Eight pivots carry the lifting cranks of a mower deck. Each of the four cranks has two flanged bronze bushes, one at each pivot, and the part asked for is what such a bush turns on.

- Bush: bore 18 mm, 8 mm long over its flange.
- An M10 bolt runs through the pivot and is tightened to 25 kN. Flat steel faces, at least 25 mm across, close the pivot at both ends. The bolt's force must not pinch the bush.
- The crank swings slowly through 80 degrees, some dozens of times a day.
- The pivots of one linkage are never quite in line after welding, so each needs a little freedom along its axis.
- Load across the pivot: up to 2.5 kN on a bump.
- Dust, rain, and grease only now and then.

Yearly need: 4,000.

The bolt's 25 kN has to go past the bush, so the part is a plain ring that is clamped hard and stands longer than the bush. At 9 mm against 8 it leaves 1 mm of end play, which takes up the welded frame's errors.

Outside it measures 17.85 mm, 0.15 under the bush's bore, so that it still turns with some dirt and a zinc coat. The bore is 10.5 mm, close on the M10 bolt, which keeps the pivot in place.

The end faces decide whether the ring survives tightening. Less the 0.3 mm chamfers, each has 137 mm², so 25 kN presses with 183 MPa. Across the bush, 2.5 kN on 18 × 8 mm is 17 MPa, which bronze bears at this slow swing.

At 4,000 a year it is quick work for a bar lathe: free-cutting steel from 20 mm bar, faced, drilled and parted off. The chamfers also lead it into the bush.

The part in CadQuery (millimetres):

```python
"""Sleeve."""

import cadquery as cq

THICK = 6
M10_CLOSE = 10.5
BUSH_BORE = 18
BUSH_FLANGE = (28, 2)
END_PLAY = 0.5
SLEEVE = THICK + BUSH_FLANGE[1] + 2 * END_PLAY


def ring_profile(bore, outside, length, edge=0.3):
    a, b = bore / 2, outside / 2
    return [(a + edge, 0), (b - edge, 0), (b, edge), (b, length - edge), (b - edge, length), (a + edge, length), (a, length - edge), (a, edge)]


SLEEVE_PROFILE = ring_profile(M10_CLOSE, BUSH_BORE - 0.15, SLEEVE)

result = cq.Workplane("XZ").polyline(SLEEVE_PROFILE).close().revolve(360, (0, 0, 0), (0, 1, 0))
```
